- Keeps the autopilot and echo sounder boards of a small boat dry, even if the hull takes in water.
- Datum (mm): centre of the box's underside; x forward.
- Two boards, 96 × 76, stacked, centred at x 7, with M3 fixings 4 in from their edges. The lower one's underside is at z 10, the upper one's at z 31.6.
- Lid: six M3 screws at x −50, 0 and 50, y ±55; a 4 thick sponge seal lies inside them.
- Four M12 sockets face aft, at (y, z) = (22, 36), (0, 36), (−22, 36) and (−22, 15). Their tails reach 8 in from the wall's outside.
- Supports: M4 threads at (−70, ±42) and (70, ±30), level with the underside.
- A bulkhead stands at x −124; plugs need the room before it.
- 40 a year.

Lugs, screw ears and board posts all grow out of one tight shell, so I print it in nylon powder and seal the pores with epoxy paint.

The shell is 126 × 100 × 54 mm with 3 mm walls. The boards sit forward in it, which leaves 19 mm behind them for socket tails, nuts and leads. Between the aft wall and the bulkhead, 61 mm stay free for the plugs.

At the top the wall thickens to a 5 mm rim for the sponge. The lid's screws stand outside that rim in 9 mm ears, so no screw hole opens into the box. The ears rise 2.6 mm above the rim and stop the lid there, which squeezes the 4 mm sponge by 35%.

Four 8 mm posts carry the lower board. Posts and ears have 4 mm holes, 5.5 mm deep, for melted-in M3 inserts. Four lugs, 4 mm thick, take the M4 screws outside the walls.

The model, in FreeCAD:

```python
"""Electronics box."""

import math
import FreeCAD as App
import Part
from FreeCAD import Vector

SIDES = (1, -1)  # port, starboard
CLEAR = {3: 3.4, 4: 4.5, 6: 6.6, 8: 8.4, 12: 12.2, 16: 16.25}  # clearance holes by thread
INSERT_L, INSERT_ROOM = {3: 4, 4: 6}, 1.5  # heat-set inserts by thread; the room for the melt under each
BOX_X = 872
BOX_Z = 88
BOX_L = 126
BOX_W = 100
BOX_H = 54
BOX_WALL = 3
BOX_RIM = 5
BOX_GAP = 2.6
EAR_D = 9
EAR_H = 10
BOX_LUGS, LUG_T = [(-70, -42), (-70, 42), (70, -30), (70, 30)], 4
LID_SCREWS = [(x, side * (BOX_W + EAR_D + 1) / 2) for x in (-50, 0, 50) for side in SIDES]
BOX_SOCKETS = [(22, 36), (0, 36), (-22, 36), (-22, 15)]  # y, z: trunk, radio, receiver, transducer
RIB_L = 16
BOARD_HOLE_IN = 4
LOGIC_BOARD = (96, 76)
LOGIC_X = BOX_X + 7
SOUNDER_Z = BOX_Z + 10


def pad(length, width, height, radius, at=(0, 0, 0)):
    x, y, z = at
    block = Part.makeBox(length, width, height, Vector(x - length / 2, y - width / 2, z))
    upright = [e for e in block.Edges if e.BoundBox.ZLength > height / 2]
    return block.makeFillet(radius, upright)


def insert_holes(d, places):
    """The rooms for heat-set inserts, from each place down."""
    depth = INSERT_L[d] + INSERT_ROOM
    return [Part.makeCylinder((d + 1) / 2, depth, Vector(x, y, z - depth)) for x, y, z in places]


def corners(size):
    return [(a * (size[0] / 2 - BOARD_HOLE_IN), b * (size[1] / 2 - BOARD_HOLE_IN)) for a in SIDES for b in SIDES]


SPACERS = [(LOGIC_X + x, y) for x, y in corners(LOGIC_BOARD)]


def box_ears():
    """They carry the lid's screws outside the gasket."""
    ears = []
    for x, y in LID_SCREWS:
        # the lid stops on these
        post = Part.makeCylinder(EAR_D / 2, EAR_H + BOX_GAP, Vector(x, y, BOX_H - EAR_H))
        # seam towards the box
        post = post.rotated(Vector(x, y, 0), Vector(0, 0, 1), -math.copysign(90, y))
        web_y = y - math.copysign(3, y)
        web = Part.makeBox(EAR_D, 6, EAR_H, Vector(x - EAR_D / 2, web_y - 3, BOX_H - EAR_H))
        ears.append(post.fuse(web))
    return ears


bosses = [(x - BOX_X, y, SOUNDER_Z - BOX_Z) for x, y in SPACERS]

# the shell, with a rim 8 deep around its opening
box = pad(BOX_L, BOX_W, BOX_H, 6)
box = box.cut(pad(BOX_L - 2 * BOX_WALL, BOX_W - 2 * BOX_WALL, BOX_H - 8 - BOX_WALL, 3, (0, 0, BOX_WALL)))
opening = Part.makeBox(
    BOX_L - 2 * BOX_RIM,
    BOX_W - 2 * BOX_RIM,
    BOX_H,
    Vector(-BOX_L / 2 + BOX_RIM, -BOX_W / 2 + BOX_RIM, BOX_H - 8),
)
box = box.cut(opening)

# ears, bosses and lugs
boss_h = SOUNDER_Z - BOX_Z - 1
added = box_ears()
added += [Part.makeCylinder(4, boss_h, Vector(x, y, z - boss_h)) for x, y, z in bosses]
added += [pad(RIB_L, 14, LUG_T, 3, (x, y, 0)) for x, y in BOX_LUGS]
box = box.multiFuse(added).removeSplitter()

# holes
holes = [Part.makeCylinder(CLEAR[4] / 2, LUG_T, Vector(x, y, 0)) for x, y in BOX_LUGS]
holes += insert_holes(3, bosses + [(x, y, BOX_H + BOX_GAP) for x, y in LID_SCREWS])
holes += [
    Part.makeCylinder(CLEAR[12] / 2, BOX_WALL, Vector(-BOX_L / 2, y, z), Vector(1, 0, 0))
    for y, z in BOX_SOCKETS
]
box = box.cut(holes)

result = box
Part.show(result)
```
